We need a removable cover for the feedback chamber at the back of a servo motor. Fitters open it to set the feedback, so it comes off with screws and goes back without sealant.

Take the chamber's end face as datum. The chamber has a 100 H8 bore, straight for 8 mm, with a lead-in for an O-ring of 2 mm cord. Its end is 107 mm across, with corners that reach out to an 89 mm square. Four M4 threads lie there on a 78 mm square. Two notches in its round edge, 8 mm wide and 1.5 mm deep, reach 2 mm inward, so that a blade can lift the cover. Wiring inside reaches 4 mm past the end face, within 35 mm of the axis.

Nothing presses on the cover but a water jet (IP65) and the odd knock. The metal reaches about 100 °C. Behind the end face, 40 mm are free, and screw heads must not catch on clothing. Quantity: 5,000 a year.

A thin cover at 5,000 a year suits pressure die casting in A380. Only the spigot and joint face are turned, from 0.6 mm of stock, and the outside is painted.

The spigot is 99.96 mm across and 7 long. Its groove is 2.8 wide and lies 1.65 below the bore, which squeezes the 2 mm cord by 17%. Sealing on the bore makes the seal independent of how hard the screws are tightened.

The rim is 4 mm thick and follows the chamber's outline, with four ears on an 89 mm square. M4 countersinks 9 mm wide sink the heads flush. The middle rises to 8 mm as a round crown, 100 mm across with a 3 mm top. That leaves 5 mm of hollow above the joint, where the wiring needs 4.

The model, in CadQuery:

```python
"""Rear lid."""

import math
import cadquery as cq

SHOT_STOCK = 0.6
CORE_DRAFT = 2  # degrees, on the sides of the rim and the ears
LEAD_IN = 0.5  # chamfer on seats and spigots
CLEAR = {3: 3.4, 4: 4.5, 5: 5.5, 6: 6.6}
RING_DEPTH = 1.65
RING_GROOVE = 2.8
RING_LAND = 2
SPIGOT_L, SPIGOT_PLAY = 7, 0.04
DRUM_END_D = 107
DRUM_RIBS_END = 89
DRUM_RIB_R = 5
DRUM_BORE = 100
LID_RIM, LID_H, LID_CROWN_D, LID_WALL = 4, 8, 100, 3
LID_SCREWS, COUNTERSINK_D = 78, 9  # side of their square; seat of an ISO 10642 M4 head


def lean(height, angle):
    return height * math.tan(math.radians(angle))


def turned(points):
    """A half section through (radius, z) or (radius, z, corner radius), revolved about z."""
    flat = [p[:2] for p in points]
    section = cq.Sketch().polygon(flat + flat[:1])
    for x, z, radius in (p for p in points if len(p) == 3):
        section = section.reset().vertices(cq.selectors.NearestToPointSelector((x, z, 0))).fillet(radius)
    return cq.Workplane("XZ").placeSketch(section.reset()).revolve(360, (0, 0), (0, 1))


inner, crown = DRUM_BORE / 2 - 4.5, LID_CROWN_D / 2
r, root = (DRUM_BORE - SPIGOT_PLAY) / 2, DRUM_BORE / 2 - RING_DEPTH
trim = lean(SHOT_STOCK, CORE_DRAFT)  # the draft starts at the cast face, below the machined joint face
rim = DRUM_END_D / 2 - trim

body = turned([
    (0, -SPIGOT_L),
    # spigot: lead-in, O-ring groove and register
    (r - LEAD_IN, -SPIGOT_L),
    (r, -SPIGOT_L + LEAD_IN),
    (r, -RING_LAND - RING_GROOVE),
    (root, -RING_LAND - RING_GROOVE),
    (root, -RING_LAND),
    (r, -RING_LAND),
    (r, 0),
    # rim
    (rim, 0),
    (rim - lean(LID_RIM, CORE_DRAFT), LID_RIM),
    # crown
    (crown, LID_RIM, 0.6),
    (crown - 0.3, LID_H, 1.5),
    (0, LID_H),
])

ears = (
    cq.Workplane("XY")
    .placeSketch(
        cq.Sketch()
        .rect(DRUM_RIBS_END - 2 * trim, DRUM_RIBS_END - 2 * trim)
        .vertices()
        .fillet(DRUM_RIB_R - trim)
        .reset()
    )
    .extrude(LID_RIM, taper=CORE_DRAFT)
)

cavity = turned([(0, -SPIGOT_L), (inner + 0.6, -SPIGOT_L), (inner, LID_H - LID_WALL, 2), (0, LID_H - LID_WALL)])

lid = (
    body.union(ears)
    .cut(cavity)
    .copyWorkplane(cq.Workplane("XY", origin=(0, 0, LID_RIM)))
    .rarray(LID_SCREWS, LID_SCREWS, 2, 2)
    .cskHole(CLEAR[4], COUNTERSINK_D, 90)
)

result = lid
```
